Bench tools with sheet-steel bases scratch tables and slide about. This part covers one corner of such a base, on a manual tile cutter, and stands on the bench. Two diagonally opposite corners use it, so 40,000 are needed a year.

Datum: the base's outer corner in plan, at bench level. x runs along the side flange, z up.

- The flange is 2 mm thick with its outer face at y = 0. It starts at x = 0, and its lower edge is to stand 2 mm above the bench. Its cut end runs up round a bend of 5 mm outside radius to the bed's top at z = 25 mm.
- A 4.5 mm hole for an M4 screw goes through the flange at x = 15.5, z = 9.5 mm. The screw's washer is 9 mm across and bears on this part from outside.
- The screw's nut sits inside the flange and needs room for a spanner.
- When a user leans on one end, two feet share 200 N of hand force and 65 N of weight, about 130 N each.
- The sharp corner of the sheet must be covered.
- Grit, damp and wet benches.

The steel edge must not touch the bench, so the foot puts a sole under the flange and a return round its end, both joined to a cheek on the outside. The sole is 1.9 mm thick under a 2 mm gap, which leaves 0.1 mm for fitting. Under 130 N the flange's edge settles on the sole, so the screw only has to keep the foot in place.

I mould it in plasticised PVC, which stands damp and is softer than a table top. The cheek is 2.5 mm thick and steps down from 21 mm to 15.5 mm beyond the screw. Sole and return reach 9 mm inward, enough to wrap the sheet while leaving the nut open above. The return rises past the cheek to 25 mm, level with the bed's top. If it stopped at the cheek's 21 mm, the top 4 mm of the sheet's cut end would stay bare at the bend.

Everything draws in one direction, across the flange. The cheek has 1.5 degrees of draft and the return 0.6, so a plain two-part mould releases it with no slides. The screw hole lies along the same pull.

The model, in CadQuery:

```python
"""Left foot."""

import math
import cadquery as cq

DRAFT = 1.5
SOLE, FOOT_WALL, FOOT_RETURN, FOOT_PLAY, FOOT_SCREW = 2, 2.5, 9, 0.1, (15.5, 9.5)


def outline(*corners):
    """A sketch from its corners (x, y), or (x, y, radius) where they are rounded."""
    points = [c[:2] for c in corners]
    sketch = cq.Sketch().polygon(points + points[:1])
    for x, y, radius in (c for c in corners if len(c) == 3):
        sketch = sketch.reset().vertices(cq.NearestToPointSelector((x, y, 0))).fillet(radius)
    return sketch.reset()


cheek = [(-SOLE, 0, 2), (32, 0, 1.5), (32, 15.5, 5), (17, 15.5, 1), (17, 21, 3.5), (-SOLE, 21, 1.5)]
foot = cq.Workplane("XZ").placeSketch(outline(*cheek)).extrude(FOOT_WALL, taper=DRAFT)

# the sole under the flange and the return round its end, which covers the sheet up to the bed's top;
# seen from behind, so x is reversed
wrap = [(-32, 0, 1.5), (SOLE, 0, 2), (SOLE, 25, 1.5), (-32, 25)]
wrap_draft = 0.6
returns = (
    cq.Workplane(cq.Plane((0, 0, 0), (-1, 0, 0), (0, 1, 0)))
    .placeSketch(outline(*wrap))
    .extrude(FOOT_RETURN, taper=wrap_draft)
)

# the room inside the return widens with the draft towards its open end
widening = FOOT_RETURN * math.tan(math.radians(wrap_draft))
left, bottom = -FOOT_PLAY - widening, SOLE - FOOT_PLAY - widening
room = (
    cq.Workplane("XZ", origin=(0, FOOT_RETURN, 0))
    .polyline([(left, bottom), (40, bottom), (40, 30), (left, 30)])
    .close()
    .extrude(FOOT_RETURN, taper=wrap_draft)
)
foot = foot.union(returns.cut(room))

screw = cq.Workplane("XZ").center(*FOOT_SCREW).circle(4.5 / 2).extrude(FOOT_WALL)
result = foot.cut(screw)
```
